- Joins a sliding plunger to a crank in small joints of a robot hand.
- Both ends turn on hardened 2 mm pins, 5 mm apart.
- At the plunger the link works in a slot 1.7 mm wide, whose floor lies 2.3 mm behind the pin. It must never jam there.
- Pull up to 265 N, and less in push. The link itself swings little, but the crank's pin turns in its eye by up to 80°, in grease.
- Play at the pins shows up at the fingertip, so keep it to a few hundredths.
- 200 hands a year need 1,200.

This is a flat two-hole bar, so I laser cut it from 301 spring steel strip and ream the holes afterwards, since a cut edge is no bearing surface.

The thickness follows from the slot. A nominal 1.52 mm in 1.7 mm leaves 0.18 mm, enough for a strip at the top of its tolerance. The ends are round with a radius of 1.85 mm, which clears the slot's floor by 0.45 mm as the link swings.

The holes are 2.03 mm, so each pin has 0.03 mm of play. Beside a hole, 3.7 − 2.03 = 1.67 mm of width is left. At 265 N that section carries 265 / (1.67 × 1.52) = 104 MPa, and the pin presses on the eye with 87 MPa. Hard-rolled 301 takes both easily.

The model, in build123d:

```python
"""Short link."""

from build123d import *

PIN_D = 2
RUN = 0.03
LINK_T, LINK_EYE = 1.52, 1.85
LINKS = {"Short": 5, "Middle": 6, "Long": 10}
LOW = (Align.CENTER, Align.CENTER, Align.MIN)
Z = Vector(0, 0, 1)


def rod(at, along, d, length, mode=Mode.ADD):
    with Locations(Plane(at, z_dir=along)):
        Cylinder(d / 2, length, align=LOW, mode=mode)


def bore(at, along, d, depth):
    rod(at, along, d, depth, Mode.SUBTRACT)


size = "Short"

with BuildPart() as bar:
    with BuildSketch():
        with Locations((LINKS[size] / 2, 0)):
            SlotCenterToCenter(LINKS[size], 2 * LINK_EYE)
    extrude(amount=LINK_T)
    for x in (0, LINKS[size]):
        bore((x, 0, 0), Z, PIN_D + RUN, LINK_T)

result = bar.part
```
